Two level ribs join the curved ABS skin of a robot's door to the linkage that swings it, and one design should serve at top and bottom: 2,400 a year. From the cabinet's centre, the skin's inner face bows at 1,197 mm radius through (0, -232) and turns a corner of 82 mm radius about (120, -144). A bush of 8 mm outside diameter sits at (70, -212) and takes 185 N sideways when the locked door is pulled in line with it; at (30, -206) the end of another 6 mm pin enters one of the two ribs by 2 mm. The rib must stay clear of a partition whose side is at x = 2 and of a 22 mm upright sleeve at (174, -166). The door is used indoors and wiped daily.

Bonding to an ABS skin is simplest with ABS, which also expands with it, so I cut the rib from 8 mm sheet on a CNC router. A laser would melt and char ABS of this thickness, could set it alight, and would give off hydrogen cyanide. Its front edge follows the skin's inner face with 0.15 mm left for glue, from x = 8 to x = 165.

The rib is deepest where the pins are, 37 mm at the free edge, and tapers to about 7 mm in the corner. The bush's seat is reamed to 8 mm. Over 8 mm of thickness, 185 N presses on it with 2.9 MPa. The second hole has the same diameter, which clears the 6 mm pin's end and still leaves over 5 mm of material behind it. In the other rib that hole stays empty. I accept this, because then one piece serves both places.

The model, in CadQuery:

```python
"""Leaf rib."""

import math
import cadquery as cq

HALF_W = 210
HALF_D = 235
FRONT_R, CORNER_R = 1200, 85
SIDE_R = 2000
SKIN = 3
BOND = 0.15  # glue line
PIVOT_OD = 8  # housing bore
LEAF_PIN = cq.Vector(70, -212)
GUIDE_SHIFT = cq.Vector(-40, 6)
GUIDE_PIN = LEAF_PIN + GUIDE_SHIFT
RIB_T = 8


def corner_centre():
    """The centre of the corner that is tangent to the front bow and the side bow."""
    x, y = HALF_W - CORNER_R, HALF_D - CORNER_R
    for _ in range(20):
        x = HALF_W - SIDE_R + math.sqrt((SIDE_R - CORNER_R) ** 2 - y * y)
        y = HALF_D - FRONT_R + math.sqrt((FRONT_R - CORNER_R) ** 2 - x * x)
    return cq.Vector(x, y)


def outline(out=0):
    """The plan, so far outside the cabinet's skin."""
    c = corner_centre()
    s, m, f = (
        c + way.normalized() * (CORNER_R + out)
        for way in (c - cq.Vector(HALF_W - SIDE_R, 0), cq.Vector(1, 1), c - cq.Vector(0, HALF_D - FRONT_R))
    )
    half = [(s.x, -s.y), (HALF_W + out, 0), (s.x, s.y), (m.x, m.y), (f.x, f.y), (0, HALF_D + out), (-f.x, f.y), (-m.x, m.y)]
    points = half + [(-x, -y) for x, y in half] + half[:1]
    plan = cq.Workplane("XY").moveTo(*points[0])
    for k in range(0, 16, 2):
        plan = plan.threePointArc(points[k + 1], points[k + 2])
    return plan.close()


def rib(right, back):
    return (
        cq.Workplane("XY")
        .polyline([(8, -HALF_D), (right, -HALF_D), (right, back), (8, -195)])
        .close()
        .extrude(RIB_T)
        .edges("|Z")
        .edges("not <Y")
        .fillet(4)
        .intersect(outline(-SKIN - BOND).extrude(RIB_T))
    )


pin_holes = cq.Workplane("XY").pushPoints([LEAF_PIN, GUIDE_PIN]).circle(PIVOT_OD / 2).extrude(RIB_T)

result = rib(165, -205).cut(pin_holes)
```
